A robot's wishbones swing on plain shafts pushed through two steel bulkheads. Something must stop each shaft from creeping out or turning, and still let it be removed in the field.

- The shaft is 16 mm stainless steel. Its end stands out of a bulkhead's face and has a flat-bottomed cross slot, 5 mm wide and 3 mm deep. The slot starts 0.5 mm below that face.
- The bulkhead is 6 mm thick, with two M6 threads 20 mm from the shaft's axis on the slot's side, 9 mm either way from the centre.
- Creep force along the shaft: up to 500 N, either way. The wishbone's own thrust goes into the bulkheads.
- Wet grass and mud; removed whenever a wishbone is serviced.
- 16 are needed a year.

A flat plate screwed to the bulkhead can do both jobs if its straight edge lies in the slot. The slot's walls then stop the shaft from sliding, and its flat floor stops it from turning.

The plate is 4 mm thick, so it has 0.5 mm of play on each side in the 5 mm slot. Its edge stands 5.2 mm from the shaft's axis, 0.2 mm off the slot's floor, and reaches 2.8 mm into the shaft.

When the shaft pushes outward, 500 N acts about 14 mm from the screws. That is 7 N m on the section through the two holes, or about 140 MPa, which 304 bears. Stainless steel also needs no coating that a spanner would chip.

The outline is 22 × 32 mm with 3 mm corners and two 6.6 mm holes. It is laser-cut and needs no other work.

The model, in CadQuery:

```python
"""Pivot keeper."""

import cadquery as cq

PIVOT_D = 16
PIVOT_SLOT = (5, 3)
KEEPER, KEEPER_SCREWS = (22, 32, 4), [(-20, 9), (-20, -9)]  # from the pivot
CLEARANCE = {3: 3.4, 4: 4.5, 5: 5.5, 6: 6.6, 8: 9, 10: 11}

PIVOT_FLAT = PIVOT_D / 2 - PIVOT_SLOT[1]

(w, h, t), edge = KEEPER, -PIVOT_FLAT - 0.2
keeper = (
    cq.Workplane("XY")
    .box(w, h, t, centered=(False, True, False))
    .translate((edge - w, 0, 0))
    .edges("|Z")
    .fillet(3)
    .faces(">Z")
    .workplane(origin=(0, 0, 0))
    .pushPoints(KEEPER_SCREWS)
    .hole(CLEARANCE[6])
)

result = keeper
```
